In an electric cylinder, a belt links the motor to the screw beside it. This part houses the belt and a brake, and passes the cylinder's whole thrust to a joint below. 360 a year.

Datum: screw axis at x = y = 0, joint face at z = 0.

- Joint: spigot Ø51.95 × 2 mm, four M6 screws on 44 (x) × 56 (y) mm reaching 8.5 mm in. Its flange ends at y = ±35 near x = 0 and at x = 42.
- Brake on the screw axis: Ø51.95 × 14 mm, three M3 screws on a 46 mm circle, a 2.8 mm lead in a strain relief bush for a 6 mm hole.
- Above it, a pulley Ø37.4 × 18 mm. A second one with Ø42 rims runs at x = 67.5 ± 1.5.
- A 158 × 88 mm plate closes the top, with M5 threads at x = -45 and 99, y = ±36, and 4 mm dowels at (33, ±39.5).
- Thrust: 4.1 kN peak, both ways.
- Grease may leak from above. It must not collect at the brake. The cylinder leans about 25°, toward +y or toward -y.

The height is a stack: 8 mm from the joint face to the brake's seat, 14 of brake, 1 of air, 18 of pulley and 1 more of air make 42 mm. I mill it from a 6061 block in two set-ups and anodise it black.

The floor is 13 mm thick, so the joint's M6 screws have full thread, and the brake sits 5 mm deep in it. The joint's pilot bore takes 2.5 mm from below, which leaves 5.5 mm of metal under the brake for its M3 threads. Walls are 9 mm, cut back to 4 at the sumps. The pocket's R12 corners leave over 4 mm round the cover screws. Those at x = -45 stand nearest the thrust and take 4100 × 99 / 144 / 2 = 1410 N each, about 100 MPa in an M5.

One dowel hole is round and locates the box. The other is a 4.05 × 5 mm slot that points at it, so it only sets the angle and forgives a small error in spacing.

A sump on each side of the brake leads to a 4 mm drain at y = ±37.5, just clear of the joint's flange. Whichever of the two ways the box leans, one is low. The brake's lead leaves through a hole at x = 54.

The model, in FreeCAD:

```python
"""Belt box."""

from math import cos, radians, sin
import FreeCAD as App
import Part
from FreeCAD import Vector

LEAD_IN = 0.5       # chamfer at the mouths of bores
CLEAR = {3: 3.4, 5: 5.5, 6: 6.6}
M5_SINK_D = 10
YOKE_BOLTS = (44, 56)
YOKE_THREAD = 6
PILOT_D = 52
PILOT_DEPTH = 2.5
BOX_X = (-52, 106)
BOX_W = 88
BOX_H = 42
BOX_R = 2
BOX_EDGE = 1
BOX_WALL, BOX_FLOOR, POCKET_R, BOX_SINK = 9, 13, 12, 8
BOX_SCREWS = [(x, y) for x in (BOX_X[0] + 7, BOX_X[1] - 7) for y in (-36, 36)]
BOX_DOWELS = [(33, y) for y in (-39.5, 39.5)]
DOWEL_D = 4
DOWEL_DEPTH = 8
DOWEL_SLOT_W, DOWEL_SLOT_L, DOWEL_SLOT_DEPTH = 4.05, 5, 6  # the first dowel locates the box; the second only clocks it, in a slot that points at the first
BOX_L, BOX_MID = BOX_X[1] - BOX_X[0], (BOX_X[0] + BOX_X[1]) / 2
BRAKE_D = 52
BRAKE_Z = 8
BRAKE_CIRCLE = 46
GROMMET_X = 54
GROMMET_D = 6
SUMP_D, SUMP_Y, DRAIN_D, DRAIN_Y = 20, 30, 4, 37.5  # the brake's seat drains to whichever side is lower, where a leak is seen


def rounded_block(length, width, height, radius, z=0):
    """A block with rounded upright edges, centred on the box."""
    block = Part.makeBox(length, width, height, Vector(BOX_MID - length / 2, -width / 2, z))
    return block.makeFillet(radius, [e for e in block.Edges if e.BoundBox.ZLength > height / 2])


def disc(d, z0, z1, spots=((0, 0),)):
    """A cylinder from z0 to z1 at each spot."""
    return [Part.makeCylinder(d / 2, abs(z1 - z0), Vector(x, y, min(z0, z1))) for x, y in spots]


def bore(d, mouth, floor, spot=(0, 0), lead_in=LEAD_IN):
    """A flat-bottomed bore with a lead-in at its mouth."""
    inward = Vector(0, 0, -1 if floor < mouth else 1)
    cone = Part.makeCone(d / 2 + lead_in, d / 2, lead_in, Vector(spot[0], spot[1], mouth), inward)
    return disc(d, mouth, floor, [spot]) + [cone]


def yoke_bolts():
    return [(x * YOKE_BOLTS[0] / 2, y * YOKE_BOLTS[1] / 2) for x in (-1, 1) for y in (-1, 1)]


def heading(angle):
    return Vector(cos(radians(angle)), sin(radians(angle)), 0)


def slot(length, width, depth, x, y, top):
    """A round-ended slot along y, cut down from top."""
    r, h = width / 2, (length - width) / 2
    a, b = Vector(x + r, y - h, top), Vector(x + r, y + h, top)
    c, d = Vector(x - r, y + h, top), Vector(x - r, y - h, top)
    outline = Part.Wire([
        Part.LineSegment(a, b).toShape(),
        Part.Arc(b, Vector(x, y + length / 2, top), c).toShape(),
        Part.LineSegment(c, d).toShape(),
        Part.Arc(d, Vector(x, y - length / 2, top), a).toShape(),
    ])
    return Part.Face(outline).extrude(Vector(0, 0, -depth))


BRAKE_SPOTS = [tuple(heading(60 + 120 * k) * (BRAKE_CIRCLE / 2))[:2] for k in range(3)]
SUMPS, DRAINS = [(0, -SUMP_Y), (0, SUMP_Y)], [(0, -DRAIN_Y), (0, DRAIN_Y)]

box = rounded_block(BOX_L, BOX_W, BOX_H, BOX_R)
box = box.makeChamfer(BOX_EDGE, [e for e in box.Edges if e.BoundBox.ZLength < 0.01])

cuts = [rounded_block(BOX_L - 2 * BOX_WALL, BOX_W - 2 * BOX_WALL, BOX_H, POCKET_R, BOX_FLOOR)]
cuts += bore(PILOT_D, 0, PILOT_DEPTH)
cuts += disc(YOKE_THREAD, 0, BOX_FLOOR, yoke_bolts())
cuts += bore(BRAKE_D, BOX_FLOOR, BRAKE_Z)
cuts += disc(SUMP_D, BRAKE_Z, BOX_H, SUMPS)
cuts += disc(DRAIN_D, 0, BRAKE_Z, DRAINS)
cuts += disc(3, 0, BRAKE_Z, BRAKE_SPOTS)
cuts += bore(GROMMET_D, 0, BOX_FLOOR, (GROMMET_X, 0))
cuts += disc(CLEAR[5], 0, BOX_H, BOX_SCREWS)
cuts += disc(M5_SINK_D, 0, BOX_SINK, BOX_SCREWS)
cuts += disc(DOWEL_D, BOX_H - DOWEL_DEPTH, BOX_H, BOX_DOWELS[:1])
cuts.append(slot(DOWEL_SLOT_L, DOWEL_SLOT_W, DOWEL_SLOT_DEPTH, *BOX_DOWELS[1], BOX_H))
for tool in cuts:
    box = box.cut(tool)

result = box.removeSplitter()
Part.show(result)
```
